A centrifugal fan blows upward through a hole in a sheet-metal deck. This part ends the fan's outlet duct and presses a foam seal against the deck. Datum: centre of the duct's end, looking down.

- Duct inside: 133 × 95 mm. Its walls are 1.2 mm steel on the short sides and 1.5 mm on the long sides, and this part is fixed on their ends.
- The deck's hole is also 133 × 95 mm. Its underside is 10 mm above the duct's end.
- The seal is 10 mm soft foam that should be squeezed by about 30%, where it pushes back with 5 kPa.
- The cabinet's back sheet is 86 mm from the centre, beyond a long side.
- Duct pressure 750 Pa; the fan shakes slightly on rubber mounts.
- 800 needed a year.

Two things set the thickness. The space above the duct's end is 10 mm, and foam squeezed by 30% wants 7 of them, so the flange is 3 mm. That is also thicker than the duct's walls, and so it is pulled less out of flat by the welding.

It is a plain frame, laser cut from DC01 and powder coated with the fan. The opening is 133 × 95 mm, flush with the duct, so that no edge stands in the air. A rim of 20 mm all round makes it 173 × 135 mm, which leaves more than 18 mm clear of the back sheet. Outer corners have a 5 mm radius.

The foam's area is 173 × 135 − 133 × 95 = 10,720 mm². At 5 kPa it pushes the fan down with 54 N, little enough for soft mounts.

The model, in build123d:

```python
"""Outlet flange."""

from build123d import *

SCROLL_W = 95
SCROLL_TOP, SCROLL_STEP = 165, 20  # the spiral opens by one step in each quarter
SCROLL_LEFT, SCROLL_LOW, SCROLL_RIGHT = (SCROLL_TOP + n * SCROLL_STEP for n in (1, 2, 3))
TONGUE_X = 92
OUTLET_L = SCROLL_RIGHT - TONGUE_X
OUTLET_RIM = 20
OUTLET_CORNER = 5
OUTLET_T = 3


def frame_of(width, height, rim):
    with BuildSketch(mode=Mode.PRIVATE) as sketch:
        Rectangle(width, height)
        Rectangle(width - 2 * rim, height - 2 * rim, mode=Mode.SUBTRACT)
    return sketch.sketch


def layer(sketch, low, high, mode=Mode.ADD):
    """Extrudes a sketch from one height to another."""
    extrude(Plane.XY.offset(low) * sketch, high - low, dir=(0, 0, 1), mode=mode)


t = OUTLET_T

with BuildPart() as frame:
    layer(frame_of(OUTLET_L + 2 * OUTLET_RIM, SCROLL_W + 2 * OUTLET_RIM, OUTLET_RIM), 0, t)
    fillet(frame.edges().filter_by(Axis.Z).sort_by_distance((0, 0, 0))[-4:], OUTLET_CORNER)

result = frame.part
```
